Each landing point of a small drone has two parallel leg plates, 2 mm thick. They need a tie near the feet so that they share a sideways knock.

- Inner faces 32 mm apart, the same as at the top, where the legs are bolted on.
- An M3 screw comes through a 3.2 mm hole in each leg. Most enter the tie by 6 mm; one that also holds a cable clip enters by 9.4 mm. Either end may get the long one.
- The tie's axis is 19 mm above the ground. A drifting landing pushes one foot sideways with 10 N.
- One leg must come off while the other stays fixed.
- Grass and damp. 1,500 a year.

The knock bends the leg by 10 N × 19 mm = 190 N mm at the tie. The tie also passes half the push to the other leg and keeps both from turning there. The legs are held at the top, up to 44.5 mm above the tie, so this adds 5 N × 44.5 mm / 2 = 111 N mm, and the joint between tie and leg takes about 300 N mm. On an end face 5.1 mm across inside its chamfer, that pulls the screw with roughly 120 N, which an M3 thread in aluminium carries easily.

So a plain round bar will do: 6061-T6, cut from drawn stock of its finished 5.5 mm diameter and faced to 32 mm, which keeps the legs parallel. The wall round the thread is 1.25 mm.

Both ends are tapped 11 mm deep. That takes the 9.4 mm screw with some to spare, makes the piece reversible, and leaves solid metal in the middle. With separate threads, each leg comes off alone; a through bolt would release both. The edges are chamfered by 0.2 mm and the piece is anodised against damp.

CAD program (CadQuery, mm):

```python
"""Leg spacer."""

from math import radians, tan
import cadquery as cq

PITCH = {2: 0.4, 2.5: 0.45, 3: 0.5}
BUSH_EDGE = 0.2
SPACER_D = 5.5
CLAMP_W = 32
LEG_SPACER_THREAD_L = 11


def tapped(d, depth):
    """Cutter for a blind tapped hole that enters along -z from the origin; the drill runs three pitches deeper."""
    core, drilled = (d - PITCH[d]) / 2, depth + 3 * PITCH[d]
    return (
        cq.Workplane("XZ")
        .polyline([
            (0, 0),
            (d / 2, 0),
            (d / 2, -depth),
            (core, -depth),
            (core, -drilled),
            (0, -drilled - core * tan(radians(20))),
        ])
        .close()
        .revolve(360, (0, 0), (0, 1))
    )


d = SPACER_D
length = CLAMP_W
thread_d = 3
thread_l = LEG_SPACER_THREAD_L

hole = tapped(thread_d, thread_l).translate((0, 0, length / 2))

bar = (
    cq.Workplane("XY")
    .circle(d / 2)
    .extrude(length / 2, both=True)
    .edges("%CIRCLE and (>Z or <Z)")
    .chamfer(BUSH_EDGE)
    .cut(hole)
    .cut(hole.mirror("XY"))
)

result = bar
```
